- Cuts grass over a 550 mm circle under a remote-controlled mower, and lifts and throws the clippings.
- Turns clockwise seen from above, at 3,200 rpm; tips must stay below 96.5 m/s.
- Centred on a 30.85 mm pilot. A 70 mm friction washer presses on its top and a 63 mm disc spring on its underside, so that it slips at about 70 N m when it strikes.
- The motor gives 6 N m, 12 N m at peak.
- Room: the housing's walls stand 286 mm from the axis, and bolt heads hang 35 mm above the blade's underside. The housing's skids reach in to 276 mm from the axis, with their tops 7 mm below that underside.
- Meets sand, roots and stones. Owners regrind it.
- 300 a year.

The edge has to stay sharp in sand, yet the bar must not shatter on a stone. 42CrMo4, hardened and tempered, does both. A bar 60 mm wide and 4 mm thick is laser cut soft, bent, hardened and then ground.

It measures 549 mm across its tips, which run at 92 m/s. Each leading edge is ground at 30 degrees over the outer 150 mm, where most of the area is cut, with a 0.5 mm land. Behind it a 108 mm wing turns up by 25 degrees to draw air and grass upward.

A 6 mm relief ends the bend at the wing's root, so it doesn't tear. There the bar is 41.5 mm wide. About 0.25 kg outside it pulls with 6 kN, off centre both sideways and upward, and gives roughly 200 MPa. The 31 mm bore turns on the pilot when the blade slips.

The model, in CadQuery:

```python
"""Blade. It turns clockwise, seen from above: the ground edges lead, and the wings trail from a round relief."""

import math
import cadquery as cq

SIDES = (-1, 1)  # the blade's two ends, along x
CUT_WIDTH = 550
BLADE_W, BLADE_T, BLADE_BORE, BLADE_EDGE, BLADE_BEVEL, BLADE_LAND = 60, 4, 31, 150, 30, 0.5
WING_L, WING_W, WING_FOLD, WING_ANGLE, WING_R, WING_RELIEF_R = 110, 20, 18, 25, 10, 6

BLADE_END = math.floor(math.sqrt((CUT_WIDTH / 2) ** 2 - (BLADE_W / 2) ** 2))
BEVEL_RUN = (BLADE_T - BLADE_LAND) / math.tan(math.radians(BLADE_BEVEL))

w, root, relief = BLADE_W / 2, BLADE_END - WING_L, WING_FOLD - WING_RELIEF_R - 0.5
rounded = [(root, relief, WING_RELIEF_R), (root - 16, relief, 30), (root - 60, w, 40)]
half = [(BLADE_END, -w), (BLADE_END, WING_FOLD), (root, WING_FOLD)] + [(x, y) for x, y, r in rounded]

blade = (
    cq.Workplane("XY")
    .polyline([(side * x, side * y) for side in SIDES for x, y in half])
    .close()
    .moveTo(0, 0)
    .circle(BLADE_BORE / 2)
    .extrude(BLADE_T)
)
for side in SIDES:
    for x, y, r in rounded:
        corner = cq.selectors.NearestToPointSelector((side * x, side * y, BLADE_T / 2))
        blade = blade.edges("|Z").edges(corner).fillet(r)


def on_bend(radius, angle):
    """A point of the wing's bend, in the YZ plane, at an angle from the start of the fold."""
    a = math.radians(angle)
    return WING_FOLD + radius * math.sin(a), BLADE_T + WING_R - radius * math.cos(a)


# the wing: a bend and a plain flange, WING_W being its flat part
wing = (
    cq.Workplane("YZ", origin=(root, 0, 0))
    .moveTo(WING_FOLD, 0)
    .threePointArc(on_bend(WING_R + BLADE_T, WING_ANGLE / 2), on_bend(WING_R + BLADE_T, WING_ANGLE))
    .polarLine(WING_W, WING_ANGLE)
    .polarLine(BLADE_T, WING_ANGLE + 90)
    .lineTo(*on_bend(WING_R, WING_ANGLE))
    .threePointArc(on_bend(WING_R, WING_ANGLE / 2), (WING_FOLD, BLADE_T))
    .close()
    .extrude(BLADE_END - 2 - root)
    .faces(">Y")
    .edges("not |X")
    .fillet(5)
)

bevel = (
    cq.Workplane("YZ", origin=(BLADE_END - BLADE_EDGE, 0, 0))
    .polyline([(-w, BLADE_LAND), (BEVEL_RUN - w, BLADE_T), (-w, BLADE_T)])
    .close()
    .extrude(BLADE_EDGE)
)

for side in SIDES:
    turn = 90 - side * 90
    blade = blade.union(wing.rotate((0, 0, 0), (0, 0, 1), turn))
    blade = blade.cut(bevel.rotate((0, 0, 0), (0, 0, 1), turn))

result = blade
```
